Between the plunger of a kicking solenoid and a swinging lever, this part passes on the push and lets the lever follow its arc.

- Two pins, 5.95 mm in diameter, lie parallel and 27 mm apart.
- Each pin crosses a fork with a slot 6.8 mm wide.
- From the lever's pin, the bottom of its slot is 7 mm away; from the plunger's pin, 9 mm.
- The part tilts up to about 14° against the plunger's line.
- The plunger pushes with 860 N at peak. When a kick misses the ball, the lever is stopped through this part with about 2.5 kN of pull.
- It works indoors, in short blows, with no regular greasing.
- Six a year.

The pull of a missed kick, not the push, sets the strength. C45 plate of 6.35 mm fills the 6.8 mm slots with 0.45 mm to spare, so the link cannot twist much on its pins.

The tightest slot ends 7 mm from its pin. The ends are therefore full 6.5 mm radii, which turn freely with 0.5 mm of clearance. That makes the link 13 mm wide. Beside a hole, (13 - 6) x 6.35 = 44 mm² carries 2.5 kN at 56 MPa, and the pressure on the pin is 66 MPa. Both are low for this steel.

The outline is laser-cut. The two 6 mm holes are reamed, because a cut edge would be too rough for a pin that swings under blows. The surface stays bare, which will do indoors.

The part in CadQuery (millimetres):

```python
"""Kick link."""

import cadquery as cq

plate_6 = 6.35
link_length = 27

result = (
    cq.Workplane("XY", origin=(0, 0, -plate_6 / 2))
    .pushPoints([(link_length / 2, 0)])
    .slot2D(link_length + 2 * 6.5, 2 * 6.5)
    .extrude(plate_6)
    .faces(">Z")
    .workplane(origin=(0, 0, 0))
    .pushPoints([(0, 0), (link_length, 0)])
    .hole(6)
)
```
